- Holds the moving end of a cable chain where it enters a robot's carriage.
- Datum: the carriage deck, below the middle of the chain's two end screws.
- Chain end link: 54 mm wide, flat underside 76 mm above the deck, two M4 screws 22 mm apart across the chain. Its last pin is 30 mm outboard and 94 mm up.
- Deck: 12.7 mm aluminium, can be tapped.
- Room: a cover panel 17 mm outboard, with a window for the chain, 86 mm wide and from 33 to 114 mm above the deck; a valve block 71 mm inboard.
- Load at the pin: 50 N along the travel, both ways, and 30 N down.
- Batch total over a year: 300.

The chain needs a small shelf 76 mm up, close behind a panel. A strip bent twice into a Z does it: shelf outboard, foot inboard. The foot's screws are then clear of the shelf, and a key reaches them from straight above.

The shelf ends 13 mm past the chain's screws, 4 mm short of the panel. The strip is as wide as the chain, 54 mm.

I use 4.76 mm S235, thick enough for nearly seven turns of M4 thread in the shelf, so no nuts have to be held underneath. Two M5 screws, 30 mm apart, hold the foot.

The worst bending is at those foot holes: 50 N x 94 mm + 30 N x 73 mm over the remaining 43 mm of width gives about 42 MPa. The piece is laser-cut, bent, tapped and powder coated.

CAD program (FreeCAD, mm):

```python
"""Chain riser: x outboard, y up, z across the chain; the origin is on the deck, 20 mm inboard of the brief's datum.
Seats and screw points are in the carriage's coordinates, with z up."""

import FreeCAD as App
import Part
from FreeCAD import Vector

DOWN = Vector(0, 0, -1)
RIGHT = Vector(1, 0, 0)
LEFT = Vector(-1, 0, 0)
BACK = Vector(0, 1, 0)
UP = Vector(0, 0, 1)
BOTH = (-1, 1)
CLEARANCE = {5: 5.5}


def frontal(x=0, y=0, z=0):
    """Seat of a piece that is sketched in x and z."""
    return App.Placement(Vector(x, y, z), App.Rotation(RIGHT, 90))


WEB = 4.76
BIG_HEIGHT, BIG_WIDTH = 35, 54
BIG_SCREW_AT, BIG_SCREW_SPAN = 30, 22
CHAIN_BAR = 3
CHAIN_LIFT = 0.5
TRAY_Y = 232
CHAIN_IN_X, CHAIN_IN_Z = 135, 94
RISER_AT = frontal(85, TRAY_Y, 0)
RISER_SCREWS = [Vector(62, TRAY_Y + 15 * s, WEB) for s in BOTH]
TRAVERSE_TIP = App.Placement(Vector(CHAIN_IN_X, TRAY_Y, CHAIN_IN_Z), App.Rotation(LEFT, UP, BACK, "ZXY"))


def end_screws(seat):
    """The two screws of a chain's tip link."""
    floor = CHAIN_BAR - BIG_HEIGHT / 2
    return [seat.multVec(Vector(BIG_SCREW_AT, floor, s * BIG_SCREW_SPAN / 2)) for s in BOTH]


def folded(thickness, width, *corners):
    """A strip with two opposite right-angled bends; the usual inside radius is one thickness."""
    start, low, high, end = [Vector(x, y, -width / 2) for x, y in corners]
    rise = Vector(0, thickness, 0)
    mitre = Vector(-thickness, thickness, 0)
    points = [start, low, high, end, end + rise, high + mitre, low + mitre, start + rise]
    strip = Part.Face(Part.makePolygon(points + points[:1])).extrude(Vector(0, 0, width))
    for radius, bends in ((2 * thickness, (low, high + mitre)), (thickness, (high, low + mitre))):
        middles = [Vector(p.x, p.y, 0) for p in bends]
        edges = [e for e in strip.Edges if any(e.CenterOfMass.distanceToPoint(m) < 0.01 for m in middles)]
        strip = strip.makeFillet(radius, edges)
    return strip


def bores(d, depth, way, seat, heads):
    """Cylinders from the screws' heads, in the coordinates of the piece on that seat."""
    local = seat.inverse()
    return [Part.makeCylinder(d / 2, depth, local.multVec(p), local.Rotation.multVec(way)) for p in heads]


top = CHAIN_IN_Z - BIG_HEIGHT / 2 - CHAIN_LIFT - WEB
riser = folded(WEB, BIG_WIDTH, (-33, 0), (0, 0), (0, top), (33, top))
holes = bores(CLEARANCE[5], 12, DOWN, RISER_AT, RISER_SCREWS)
# through threads: 6 mm past the tips, with no core hole
holes += bores(4, 8 + 6, DOWN, RISER_AT, end_screws(TRAVERSE_TIP))
riser = riser.cut(holes)

result = riser
Part.show(result)
```
